After each cut the pliers have to open by themselves. Design the spring that does it, one per tool, 100,000 a year.

It goes round the 6 mm pivot pin, inside the upper lever, whose walls are 8 mm apart. With the pivot axis as datum, x toward the handles and z up, that lever's inner back is a plane slanted 37°, 6.7 mm above the axis. The lower handle's inner back passes through (30, −18.6), falling 11° toward the handle end; it is 10.5 mm wide with 4.5 mm corner radii. Push these two faces apart.

Squeezing turns the upper face 7.5° toward the lower one. At the grip, 110 mm from the pivot, the user should feel at least 4 N when open, to overcome friction, and at most 10 N when shut. It is fitted with the handles spread wide, sees indoor air and a little oil, and cannot be replaced.

A torsion spring suits the space: its coil uses the pin as a guide and its two legs push directly on the backs. I coil it from 2 mm spring wire, stress-relieve it and blacken it.

The coil has a 9 mm mean diameter and about 2.3 turns. It is 11 mm across and 6.9 mm wide, inside the 8 mm walls and the 6.7 mm back. Its 7 mm bore shrinks by less than 0.3 mm when wound, so it never grips the pin. The legs are 17 mm toward the upper back and 34 mm toward the lower.

Counting the legs as 0.6 turn, the rate is 206,000 × 2⁴ / (64 × 9 × 2.93), about 1950 N mm per radian. Fitted with 18° of wind-up, it gives 5.6 N at the grip when open and 7.9 N when shut. The program draws it as fitted in the open pliers, with its legs 63° apart; it must be coiled with them 81° apart, or it would not push at all when open. The wire then sees about 1100 MPa in bending, or 1300 MPa at the coil's inside, so it must be high-tensile wire.

CAD program (CadQuery, mm):

```python
"""Return spring, drawn as fitted in the open pliers; as coiled, its legs stand 18° further apart.

Here Z is the pivot axis, the coil starts at z = 0 and the lower leg points to -Y.
"""

from math import cos, radians, sin
import cadquery as cq


def polar(length, angle, start=(0, 0)):
    """The point of the side view that lies length from start, at angle."""
    return start[0] + length * cos(radians(angle)), start[1] + length * sin(radians(angle))


WIRE_D = 2
COIL_R = 4.5
COIL_PITCH = 2.1
COILS = 2
UPPER_LEG, UPPER_LEG_ANGLE, LOWER_LEG, LOWER_LEG_ANGLE = 17, 40.8, 34, -22.3
COIL_ANGLE = 360 * COILS + 180 + LOWER_LEG_ANGLE - UPPER_LEG_ANGLE
COIL_W = COIL_PITCH * COIL_ANGLE / 360

# A torsion spring round the pivot, with a leg against the back of each handle
coil = cq.Wire.makeHelix(COIL_PITCH, COIL_W, COIL_R).Edges()[0]
start, end = coil.startPoint(), coil.endPoint()
lower = cq.Edge.makeLine(start - cq.Vector(0, LOWER_LEG, 0), start)
upper = cq.Edge.makeLine(end, end + cq.Vector(*polar(UPPER_LEG, COIL_ANGLE + 90), 0))
path = cq.Wire.assembleEdges([lower, coil, upper])

spring = (
    cq.Workplane("ZX", origin=(COIL_R, -LOWER_LEG, 0))
    .circle(WIRE_D / 2)
    .sweep(path, transition="transformed")
)

result = spring
```
